Could you draw up the tyre for our small robot car? It runs indoors on hard floors and thin carpet, carries 4.2 N and pushes with up to 2.4 N.

The axle is 34 mm above the floor. From the wheel's middle plane, the rim offers a seat of 50.8 mm diameter between two flanges. The flanges are 53 mm in diameter and run from 10.3 to 11.5 mm on each side. On the car's side a fixed plate stands 14.5 mm from the middle plane, and the tyre must not touch it. On the outside there is 20 mm of room.

It is fitted by hand, without glue, and must drive without slipping on the rim. No air valve, please. 60,000 a year.

Grip comes first: pushing 2.4 N under 4.2 N needs a friction of nearly 0.6. Natural rubber gives that on a clean floor, and it stretches enough to be fitted by hand.

The axle height sets 68 mm diameter. The width is 26 mm, which leaves 1.5 mm to the fixed plate.

The tyre is hollow, with a 2.1 mm wall under the tread. The load is small, so the wall can carry it without air, and it saves rubber. How far it sags has to be tested.

Each side ends in a bead 4 mm wide that fits inside the flange. The beads are moulded to 50.0 mm, so on the seat they stay stretched by 1.6% and grip. Getting them over the flanges takes 6%, an easy pull. Above the bead the side wall is moulded to the radius of the flange's edge, but the stretched bead lifts it nearly 0.4 mm clear, so it can rest there only where the load pushes it back.

The tread has 24 rows of blocks only 0.5 mm high, with the two halves staggered.

The model, in build123d:

```python
"""Tyre."""

from build123d import *

SIDES = (-1, 1)  # left, right
TYRE_R, TYRE_W, TYRE_WALL, SHOULDER_R = 34, 26, 2.1, 1
TREAD_DEPTH, TREAD_ROWS, BLOCK_L, TREAD_STAGGER = 0.5, 24, 6.2, 1.5
TREAD_BLOCKS = ((7.4, 11.8, 0, 0), (3.7, 6.2, 0.5, 0), (0.6, 2.6, 1.3, 0.7))  # from, to across; sweep at each of these edges
BEAD_W, TYRE_STRETCH = 4, 0.4  # the beads are moulded under the rim's seat and stretched over it
LIP_RELIEF = 0.3  # where load pushes the side wall onto the flange, it meets the edge only
RIM_R, RIM_W, FLANGE_T = 26.5, 23, 1.2
SEAT_R = 25.4

base_r, side = TYRE_R - TREAD_DEPTH, TYRE_W / 2
inner_r, bore_r, bead = base_r - TYRE_WALL, SEAT_R - TYRE_STRETCH, RIM_W / 2 - FLANGE_T
with BuildPart() as row:  # one row of tread blocks; the two halves are staggered
    with BuildSketch(Plane.YZ.offset(inner_r + TYRE_WALL / 2)):
        for way in SIDES:
            for near, far, near_sweep, far_sweep in TREAD_BLOCKS:
                corners = [(TREAD_STAGGER - sweep + end * BLOCK_L / 2, z)
                           for z, sweep, end in ((near, near_sweep, -1), (near, near_sweep, 1), (far, far_sweep, 1), (far, far_sweep, -1))]
                Polygon(*[(-way * along, way * z) for along, z in reversed(corners)], align=None)
    extrude(amount=TYRE_WALL)
    Cylinder(TYRE_R, TYRE_W, rotation=(0, 0, 180), mode=Mode.INTERSECT)
with BuildPart() as tyre:
    with BuildSketch(Plane.XZ) as section:
        half = [(base_r, side), (base_r - 2 * SHOULDER_R, side), (RIM_R, RIM_W / 2), (RIM_R + LIP_RELIEF, bead), (bore_r, bead),
                (bore_r, bead - BEAD_W), (RIM_R + SHOULDER_R, bead - BEAD_W / 2), (inner_r, side - TYRE_WALL)]
        Polygon(*half, *[(r, -z) for r, z in reversed(half)], align=None)
        fillet(section.vertices().group_by(Axis.X)[-1], SHOULDER_R)
        fillet(section.vertices().filter_by(lambda v: abs(v.X - inner_r) < 0.01), SHOULDER_R)
    revolve(axis=Axis.Z)
    with PolarLocations(0, TREAD_ROWS):
        add(row.part)

result = tyre.part
```
